In a car's master cylinder this piston separates the two brake circuits when the driver brakes without power. Distances run from the closed end of the bore.

- Bore 22 mm in an aluminium block, DOT 4 fluid, up to 50 bar.
- At rest the piston's front stands at 16 mm. It travels until it meets the closed end, with up to 2,000 N behind it.
- Lip seals 3 mm wide sit in the bore at 21 and 33 mm, with a reservoir groove 7 mm wide at 27 mm between them. At rest, fluid must pass from the groove to the front chamber. Within 3 mm of travel this path must shut.
- A return spring, 17 mm outside, runs from the closed end to a seat at 42 mm.
- A second spring, 17 mm outside and 13 mm inside, bears on the rear at 54 mm.
- A shoulder screw with 7 mm of M3 thread seats at 56 mm.
- 300,000 a year.

The return spring sets the shape. Its seat lies 26 mm behind the piston's front, so I hollow the front to 18 mm diameter and 26 mm depth. With an outside of 21.94 mm, for 0.06 mm of play, the wall is 1.97 mm. At 50 bar its hoop stress is 5 x 9 / 1.97 = 23 MPa. When the front ring meets the closed end, 2,000 N on 77 mm² gives 26 MPa.

Aluminium 6061-T6 carries both easily. I turn the piston and hard-anodise it, because it slides on seals in an aluminium bore. A long chamfer at the front leads it through the lips.

Two 1.6 mm cross holes, 7.8 mm from the front, open into the reservoir groove at rest. Sharp outer edges would cut the first seal's lip as they pass under it, so I round them to 0.2 mm and have them polished before anodising. Each mouth is then 2 mm across and slips under the seal after about 2.4 mm, within the 3 mm.

At the rear, a spigot 12.6 mm across and 2 mm high centres the second spring and gives the screw its seat. The M3 thread is 8 mm deep, and its drill stops 3.7 mm short of the hollow.

The model, in FreeCAD:

```python
"""Floating piston. z runs back from its front, which rests 16 mm from the bore's closed end."""

import math
import FreeCAD as App
import Part
from FreeCAD import Vector

MASTER_D = 22
PLAY = 0.06
FLOATING_L, HOLLOW_D, HOLLOW_L, FEED_HOLE_AT, FEED_HOLE_D = 38, 18, 26, 7.8, 1.6
FLOATING_SPIGOT = 2
FEED_HOLE_ROUND = 0.2  # polished before anodising
M3 = (3, 8, 2.5, 9.5)


def turned(points):
    """A solid turned about Z from a half section through (radius, z). Its seam lies on +y, clear of the feed holes."""
    section = Part.makePolygon([Vector(0, r, z) for r, z in [*points, points[0]]])
    return Part.Face(section).revolve(Vector(0, 0, 0), Vector(0, 0, 1), 360)


PISTON_R = (MASTER_D - PLAY) / 2
PISTON_SKIRT = [(HOLLOW_D / 2, HOLLOW_L), (HOLLOW_D / 2, 0), (PISTON_R - 0.7, 0), (PISTON_R, 1.5)]

end = FLOATING_L + FLOATING_SPIGOT
piston = turned([*PISTON_SKIRT, (PISTON_R, FLOATING_L - 1), (PISTON_R - 0.5, FLOATING_L), (6.3, FLOATING_L),
                 (6.3, end), (0, end), (0, HOLLOW_L)])

# M3 thread room with its tapping drill, 118 degree point
thread_d, thread_l, drill_d, drill_l = M3
tip = drill_l + drill_d / 2 / math.tan(math.radians(118 / 2))
tapped_hole = turned([(0, end), (thread_d / 2, end), (thread_d / 2, end - thread_l), (drill_d / 2, end - thread_l),
                      (drill_d / 2, end - drill_l), (0, end - tip)])

feed_hole = Part.makeCylinder(FEED_HOLE_D / 2, MASTER_D, Vector(-MASTER_D / 2, 0, FEED_HOLE_AT), Vector(1, 0, 0))

piston = piston.cut(tapped_hole).cut(feed_hole)

# The feed holes' outer edges pass under the seal's lip
outer_edges = [e for e in piston.Edges if abs(e.CenterOfMass.x) > PISTON_R - 0.1]
result = piston.makeFillet(FEED_HOLE_ROUND, outer_edges)
Part.show(result)
```
